Behind the ankle of a powered leg, a cross bar joins two side plates and carries the post that reaches down under the wearer's heel. Datum: centre of the post's front face at ankle height; x outward.

1. Side plates: their facing sides are at x = −31 and x = 72. Each has holes for two M6 screws, 7 mm above and below the datum, and two 5 mm dowels at 18.5 mm, all 4.5 mm ahead of the post's face. The plates end 3 mm behind that face and are 48 mm high there.
2. Post: 50 mm wide, 10 mm thick, held by an M8 screw at x = 0 and a 5 mm dowel at x = −16.
3. Load from the post: 1.5 kN up or down, acting 110 mm inboard.
4. A light spring hooks on a 6 mm pin at x = 16, 26 mm ahead of the post's face.

Two a year.

The post's force acts 110 mm to one side, so it twists the post against the bar with 1.5 × 110 = 165 Nm. One M8 screw and a dowel shouldn't carry that alone. I cut a groove across the bar, 50 mm wide and 3 mm deep, and its side walls take the moment over the full 48 mm of height. If the pressure grows evenly from the middle, it peaks near 145 MPa, which 7075-T6 bears.

The bar is milled from solid, 15 mm thick, with 12 mm left under the groove. Bending there stays below 165,000 / 4,608 = 36 MPa.

Each end has two M6 threads and two reamed dowel holes. The post's dowel goes in from behind and the spring's pin from the front, both 8 mm deep. In 12 mm of metal they would meet if they were in line, so they lie on opposite sides of the M8 thread.

CAD program (CadQuery, mm):

```python
"""Sprung gimbal bar. The origin is on the ankle's axis, 103 mm ahead of the post's front face; x outward, y backward, z up."""

import math
import cadquery as cq

X = cq.Vector(1, 0, 0)
Y = cq.Vector(0, 1, 0)
ANKLE_Y = 80  # beside the wearer's instep, so that the load stands near the legs
PITCH = {3: 0.5, 4: 0.7, 5: 0.8, 6: 1, 8: 1.25, 10: 1.5, 12: 1.5, 16: 1.5, 20: 1.5}
DOWEL = 5
DOWEL_DEPTH = 8
TIGHT = {5: 4.98, 6: 5.98, 8: 7.97, 10: 9.97}
ANCHOR = 6
INNER_FACE = -30
GEAR_FACE = 72
CHEEK_GAP = 1
CHEEK_FACE = INNER_FACE - CHEEK_GAP
BRIDGE_WIDE = 48
FORK_SCREWS, FORK_DOWELS = (7, -7), (18.5, -18.5)
FOOT_Y = 55
ANKLE_BACK = ANKLE_Y - FOOT_Y
TRAY_LONG = 252
POST_WIDE = 50
POST_GAP = 2
POST_FACE = TRAY_LONG / 2 + POST_GAP
GIMBAL_THICK, GIMBAL_HIGH, GIMBAL_GROOVE = 15, BRIDGE_WIDE, 3  # the post sits in the bar's groove
GIMBAL_FACE, HEEL_DOWEL_X = POST_FACE + GIMBAL_GROOVE, -16
GIMBAL_Y = GIMBAL_FACE - GIMBAL_THICK / 2
GIMBAL_SCREWS, GIMBAL_DOWELS = ([(GIMBAL_Y - ANKLE_BACK, z) for z in spots] for spots in (FORK_SCREWS, FORK_DOWELS))
ROLL_ANCHOR_X = 16  # the roll spring's hook, on this bar's pin


def facing(spot, out):
    """A place on a face whose outward normal is out."""
    return cq.Plane(origin=spot, normal=out).location


def on_x(x, spots):
    return [(x, y, z) for y, z in spots]


def sink(body, spots, out, wall):
    """Cuts a round hole at each spot; wall lists (diameter, depth) from the mouth down."""
    points = [(0, 0)] + [(d / 2, -z) for d, z in wall]
    cutter = cq.Workplane("XZ").polyline(points).close().revolve(360, (0, 0), (0, 1)).val()
    for spot in spots:
        body = body.cut(cq.Workplane(obj=cutter.moved(facing(spot, out))))
    return body


def point_of(d, depth):
    """The end of a blind hole, as a 140 degree drill leaves it."""
    return [(d, depth), (0, depth + d / 2 * math.tan(math.radians(20)))]


def tapped(body, spots, out, m, depth):
    """A blind thread, with its tap drill two pitches deeper."""
    core = round(m - PITCH[m], 1)
    return sink(body, spots, out, [(m, 0), (m, depth), (core, depth)] + point_of(core, depth + 2 * PITCH[m]))


def reamed(body, spots, out, d=TIGHT[DOWEL], depth=DOWEL_DEPTH):
    """A blind dowel hole."""
    core = round(d - 0.2, 1)
    return sink(body, spots, out, [(d, 0), (d, depth), (core, depth)] + point_of(core, depth + 1))


face, floor = GIMBAL_FACE - ANKLE_BACK, POST_FACE - ANKLE_BACK
bar = (
    cq.Workplane("YZ", origin=(CHEEK_FACE, 0, 0))
    .center(GIMBAL_Y - ANKLE_BACK, 0)
    .rect(GIMBAL_THICK, GIMBAL_HIGH)
    .extrude(GEAR_FACE - CHEEK_FACE)
)
groove = cq.Workplane("XZ", origin=(0, face, 0)).rect(POST_WIDE, GIMBAL_HIGH).extrude(GIMBAL_GROOVE)
bar = bar.cut(groove)
for x, way in ((GEAR_FACE, X), (CHEEK_FACE, -X)):
    bar = tapped(bar, on_x(x, GIMBAL_SCREWS), way, 6, 12)
    bar = reamed(bar, on_x(x, GIMBAL_DOWELS), way)

# the heel post's thread and dowel, and the seat of the roll spring's anchor
bar = bar.cut(cq.Workplane("XZ", origin=(0, floor, 0)).circle(8 / 2).extrude(GIMBAL_THICK))
bar = reamed(bar, [(HEEL_DOWEL_X, floor, 0)], Y)
bar = reamed(bar, [(ROLL_ANCHOR_X, face - GIMBAL_THICK, 0)], -Y, TIGHT[ANCHOR])

result = bar
```
